Two brackets carry the front bumper of an 80 kg patrol robot, each reaching forward from a steel cross tube, 25 mm square with 2 mm walls. Its corners are rounded by 3 mm, so its front face is flat from 3 to 22 mm above its underside. From that face and the tube's underside, the bumper's arm, a flat upright plate, bolts alongside with M6 threads at 59 mm forward and 29 up, and at 50 forward and 12 up; its middle plane lies 7.6 mm to one side of the bracket's. On the way the bracket passes a slot 9 mm wide in a sloping panel, open at the panel's lower edge, 10 forward and 10 up, and reaching to about 31 forward and 26 up. Pushing against a wall with one end of the bumper puts 900 N rearward on one bracket, 10 mm below the tube's underside; 300 a year, outdoors.

A flat plate standing on edge suits both neighbours: it passes the narrow slot and lies beside the arm. I take 6 mm S235, which leaves 1.5 mm on each side in the 9 mm slot and welds straight to the tube.

The root is the weakest place, 19 mm high. The push acts 22.5 mm below its middle, so it bends the root with 20 N m, or 56 MPa. The arm's 7.6 mm offset adds 60 MPa sideways and the direct push 8, together about 125 MPa, roughly half of yield.

The plate runs low and level through the slot, then steps up in front of the panel to reach the upper bolt. Both holes are 6.6 mm clearance holes, since the threads are in the arm. The free corners are rounded by 4 and 7 mm. Laser cutting gives outline and holes in one go; the piece is tumbled, welded on and coated with the frame.

The part in build123d (millimetres):

```python
"""Bumper bracket."""

from functools import cache
from build123d import *

Z = Vector(0, 0, 1)
DOWN = (Align.CENTER, Align.CENTER, Align.MAX)
CLEAR = {1.6: 1.8, 2: 2.4, 3: 3.4, 4: 4.5, 5: 5.5, 6: 6.6, 8: 9}
LOW_Y = (-130, 205)
ARM_T = 6
ARM_BOLTS = ((-189, 137), (-180, 120))


def spot(x, y, z, out=Z, across=None):
    """A place whose own z points out of the face that it lies on."""
    return Plane((x, y, z), x_dir=across, z_dir=out).location


def outline(corners, plane=Plane.XY):
    """A face from its corners; a third number rounds that corner."""
    area = sum(a[0] * b[1] - a[1] * b[0] for a, b in zip(corners, corners[1:] + corners[:1]))
    with BuildSketch(plane) as sketch:
        Polygon(*[c[:2] for c in (corners if area > 0 else corners[::-1])], align=None)
        for corner in corners:
            if len(corner) > 2:
                fillet(sketch.vertices().sort_by_distance(corner[:2])[0], corner[2])
    return sketch.sketch


def holes(places, d, depth):
    with Locations(*places):
        Cylinder(d / 2, depth, align=DOWN, mode=Mode.SUBTRACT)


ARM_HOLES = [spot(y, z, ARM_T) for y, z in ARM_BOLTS]


@cache
def make_bumper_bracket():
    """Drawn in the side view: forward is -x, up is +y. The tube's front face is at x = -130, its underside at y = 108."""
    with BuildPart() as bracket:
        extrude(outline([(LOW_Y[0], 111), (LOW_Y[0], 130), (-166, 130, 4), (-179, 145, 4), (-198, 145, 7), (-198, 111, 7)]), ARM_T)
        holes(ARM_HOLES, CLEAR[6], ARM_T)
    return bracket.part


result = make_bumper_bracket()
```
